- Turns a toy robot's crankshaft into the swing of a leg; throw 4 mm.
- All distances run outward along the crankshaft from the centre of its frame.
- Crankshaft end: a steel hexagon, 4 mm across flats, from 6.3 to 9.6 mm, with a stop round it at 6.3 mm.
- Frame: plastic, with a 7.75 mm hole round the shaft; its outer face is at 7.5 mm.
- Leg lever: lies between 10.9 and 13.7 mm and has a slot 5.2 mm wide, which the crank works in.
- A clutch limits the torque to about 0.1 N·m; speed 48 rpm.
- Pushed on by hand press. One sits at each end of the shaft, half a turn apart.
- 400,000 a year.

Greased acetal slides well in a plastic slot, and one moulding can hold socket, web and pin together. At 0.1 N·m and 4 mm throw the pin pushes with 25 N in mid-swing. Several times that, near the ends, would still be light for it, so its 5 mm diameter comes from the slot, with 0.2 mm of play, and not from strength.

The hexagon socket is 3.94 mm across flats, 0.06 mm tight on the steel, with a flared mouth to start it. Six sides also allow the half turn between the two cranks. A short 7.6 mm journal reaches into the frame's hole until it meets the stop, which sets the crank's position without measuring.

The web is a disc 14.4 mm across and 2.7 mm thick. It clears the frame by 0.3 mm and the lever by 0.4 mm. The pin has a small cone at its root and a 2 mm hole down its middle, which keeps the section thin enough to mould without sinks.

CAD program (FreeCAD, mm):

```python
"""Crank. The web lies on z = 0, with its journal below. z points outward, and z = 0 is 7.8 mm from the centre of the frame."""

import FreeCAD as App
import Part
from FreeCAD import Vector
from math import cos, radians, sin, tan

CRANK_THROW = 4
PRESS = 0.06
FRAME_HALF = 7.5
CRANK_HEX = 4
CRANK_HUB_D = 7.6
CRANK_SEAT = 6.3
CRANK_PIN_D = 5
LEVER_X = 10.9
CRANKSHAFT_L = 19.2


def post(at, d, start, end, draft=0.6):
    """A round boss, pin or hole, d across at z = start and narrowing toward z = end (widening, if draft is negative)."""
    height = abs(end - start)
    base, direction = Vector(*at, start), Vector(0, 0, end - start)
    if not draft:
        return Part.makeCylinder(d / 2, height, base, direction)
    return Part.makeCone(d / 2, d / 2 - height * tan(radians(draft)), height, base, direction)


def hexagon(flats, z):
    radius = flats / 2 / cos(radians(30))
    corners = [Vector(radius * cos(radians(60 * k)), radius * sin(radians(60 * k)), z) for k in range(6)]
    return Part.makePolygon(corners + corners[:1])


CRANK_BACK = FRAME_HALF + 0.3
CRANK_SOCKET = CRANKSHAFT_L / 2 + 0.1 - CRANK_BACK

web, foot, r = LEVER_X - CRANK_BACK - 0.4, CRANK_SEAT - CRANK_BACK, CRANK_PIN_D / 2

disc = post((0, 0), 2 * CRANK_THROW + CRANK_PIN_D + 1.4, 0, web, draft=1)
hub = post((0, 0), CRANK_HUB_D, 0, foot, draft=0)

profile = [(0, 1), (r + 0.4, 1), (r + 0.4, web), (r, web + 0.4), (r, web + 3), (r - 0.3, web + 3.3), (0, web + 3.3)]
outline = Part.makePolygon([Vector(x, CRANK_THROW, z) for x, z in profile + profile[:1]])
pin = Part.Face(outline).revolve(Vector(0, CRANK_THROW, 0), Vector(0, 0, 1), 360)

crank = disc.fuse(hub).fuse(pin).removeSplitter()

hole = post((0, CRANK_THROW), 2, web + 3.3, CRANK_SOCKET + 0.1)
socket = Part.Face(hexagon(CRANK_HEX - PRESS, foot)).extrude(Vector(0, 0, CRANK_SOCKET - foot))
lead_in = Part.makeLoft([hexagon(CRANK_HEX + 0.5, foot), hexagon(CRANK_HEX - PRESS, foot + 0.3)], True, True)

result = crank.cut(hole).cut(socket).cut(lead_in).removeSplitter()
Part.show(result)
```
